- This plate is the inboard half of a rocker that links a drive wheel to a castor; 30 a year.
- Datum: the axle's centre; x to the rear, y up.
- Axle bearing: 32 mm outside, 9 wide. It goes in from outboard, and this plate must locate it.
- Pivot: x 60, y −25; 12 mm shaft in a bush of 14 mm with a 1 mm flange. Plate and flange share 12.7 mm between thrust washer and clip, with 0.2 mm end play.
- Gearmotor, on the inboard face: 112.5 mm from the axle, 18° above the rearward line. Pilot 40 mm, four M5 on a 70 mm circle, 2 mm of belt adjustment each way. A tensioning cam turns on an M5 screw at x 60.4, y 22.8.
- Castor block, inboard: two M6 at x 151 and 165, y −1.
- Posts to the outboard plate: 12 mm spigots at x −38, y −17 and x 154, y 25.
- Stop buffer, inboard: M6 at x −36, y 17.
- Loads: 160 N at the wheel, 480 N in a knock; 12 Nm motor torque.

Bearing, pivot and motor seats must agree in position, so they are cut in one set-up in a laser-cut blank of 6061 aluminium.

The pivot sets the thickness: 12.7 less the 1 mm flange and 0.2 mm play is 11.5 mm. Stock of 12 mm is faced to that, since its rolled thickness would eat the play. It also suits the bearing: a 9 mm deep seat leaves a 2.5 mm shoulder. The seat is 31.98 mm, a press fit, so this plate holds the axle endways.

Strength is ample. A knock bends the plate by 480 × 60 = 29 Nm at the pivot, where it is about 110 mm deep.

Pilot and motor screws sit in slots along the belt line, 4 mm longer than wide, which gives the adjustment. The post holes are 4.5 mm deep for the spigots, then 6.6 mm through for screws. An arm reaches back along the lower edge to back up the castor block. Corners are rounded to 8 mm.

CAD program (FreeCAD, mm):

```python
"""Left inner rocker: the axle is at the origin, and z points outboard.

Points are listed as the robot's y, to the rear, and z, up from the floor; at() turns them into the brief's x and y.
"""

import FreeCAD as App
import Part
from FreeCAD import Vector

CLEAR = {3: 3.4, 4: 4.5, 5: 5.5, 6: 6.6, 8: 9, 10: 11}  # clearance holes, ISO 273 medium
WHEEL_D = 150
AXLE_Z = WHEEL_D / 2
BEARING_D, BEARING_W, BEARING_SHOULDER = 32, 9, 27  # 6002
BEARING_SEAT, FLOATING_SEAT, BEARING_FLOAT = BEARING_D - 0.02, BEARING_D + 0.02, 0.5  # N7 in an inner plate; G7 and deeper in an outer one
ROCKER_T = 11.5
PIVOT = (60, 50)
BUSH_D = 14
STOP_PIN = (-36, 92)
ROCKER_POSTS = [(-38, 58), (154, 100)]
SPIGOT_D = 12
SPIGOT_L = 4
CASTOR_H = 61
CASTOR_BLOCK = (47, 26)
CASTOR_SCREW_Y = (151, 165)
BELT_PITCH = 5
BELT_TEETH = 75
PULLEY_TEETH = 30
BELT_SPAN = (BELT_TEETH - PULLEY_TEETH) * BELT_PITCH / 2
BELT_RISE = {1: 18, -1: 54}  # degrees; both drives lie behind the axle, the right one over the left
GEAR_PILOT = 40
GEAR_PCD = 70
GEAR_FLANGE_D = 80
TENSION, KEY_WAY = 2, 8  # the gearbox slides so far each way; holes for a hexagon key
CAM_D = 16
CAM_THROW = 3


def drill(shape, places, d, depth):
    """Plain holes, down each place's z."""
    return shape.cut([Part.makeCylinder(d / 2, depth, p - Vector(0, 0, depth)) for p in places])


def slot(place, wide, angle):
    """A cutter through the plate, as long as the gearbox slides."""
    r = wide / 2
    a, b = Vector(-TENSION, -r, 0), Vector(TENSION, -r, 0)
    c, d = Vector(TENSION, r, 0), Vector(-TENSION, r, 0)
    wire = Part.Wire([
        Part.LineSegment(a, b).toShape(),
        Part.Arc(b, Vector(TENSION + r, 0, 0), c).toShape(),
        Part.LineSegment(c, d).toShape(),
        Part.Arc(d, Vector(-TENSION - r, 0, 0), a).toShape(),
    ])
    cutter = Part.Face(wire).extrude(Vector(0, 0, ROCKER_T))
    cutter.Placement = App.Placement(place, App.Rotation(Vector(0, 0, 1), angle))
    return cutter


def on_belt(side, along, across=0):
    """y and z of a point so far from the axle toward the motor, and beside that line."""
    point = App.Rotation(Vector(0, 0, 1), BELT_RISE[side]).multVec(Vector(along, side * across, 0))
    return point.x, AXLE_Z + point.y


CAM_PIN = (BELT_SPAN - (GEAR_FLANGE_D + CAM_D) / 2, CAM_THROW)  # along the belt, and beside it


def castor_screws():
    return [(y, CASTOR_H + CASTOR_BLOCK[1] / 2) for y in CASTOR_SCREW_Y]


def round_motor(side, r):
    """y and z of four points so far from a gearbox's axis, in line with its screws."""
    return [on_belt(side, BELT_SPAN + along * r, side * across * r) for along, across in ((1, 0), (0, 1), (-1, 0), (0, -1))]


def rocker_outline(side, inner):
    """y and z of a plate's corners; an inner one reaches back to the castor's block."""
    arm = [(128, CASTOR_H), (174, CASTOR_H)] * inner
    return [(-52, 42), (76, 34), *arm, (172, 90), (166, 112), *round_motor(side, GEAR_PCD / 2 + 17)[:2], (-52, 98)]


hand = 1
side = 1
inner = True

at = lambda y, z: Vector(hand * y, z - AXLE_Z, 0)
top = lambda points: [at(*p) + Vector(0, 0, ROCKER_T) for p in points]
gear_screws = round_motor(side, GEAR_PCD / 2)

outline = [at(*p) for p in rocker_outline(side, inner)][::hand]
plate = Part.Face(Part.makePolygon(outline + outline[:1])).extrude(Vector(0, 0, ROCKER_T))
plate = plate.makeFillet(8, [e for e in plate.Edges if e.BoundBox.ZLength > ROCKER_T / 2])
if inner:  # slots, to tension the belt
    for points, wide in (([on_belt(side, BELT_SPAN)], GEAR_PILOT + 0.2), (gear_screws, CLEAR[5])):
        plate = plate.cut([slot(at(*p), wide, hand * BELT_RISE[side]) for p in points])
plate = drill(plate, top([(0, AXLE_Z)]), *((BEARING_SEAT, BEARING_W) if inner else (FLOATING_SEAT, BEARING_W + BEARING_FLOAT)))
plate = drill(plate, top([(0, AXLE_Z)]), BEARING_SHOULDER, ROCKER_T)
plate = drill(plate, top([PIVOT]), BUSH_D, ROCKER_T)
plate = drill(plate, top(ROCKER_POSTS), SPIGOT_D, SPIGOT_L + 0.5)
rims = [
    e for e in plate.Edges
    if isinstance(e.Curve, Part.Circle) and len(e.Vertexes) == 1 and abs(e.CenterOfMass.z - ROCKER_T) < 0.001
]
plate = plate.makeChamfer(0.5, rims)
plate = drill(plate, top(ROCKER_POSTS), CLEAR[6], ROCKER_T)
if inner:
    plate = drill(plate, top(castor_screws()), CLEAR[6], ROCKER_T)
    plate = drill(plate, top([on_belt(side, *CAM_PIN)]), CLEAR[5], ROCKER_T)
    plate = drill(plate, top([STOP_PIN]), 6, ROCKER_T)
else:  # a key reaches the screws of gearbox and cam, and a finger doesn't
    plate = drill(plate, top([*gear_screws, on_belt(side, *CAM_PIN)]), KEY_WAY, ROCKER_T)

result = plate
Part.show(result)
```
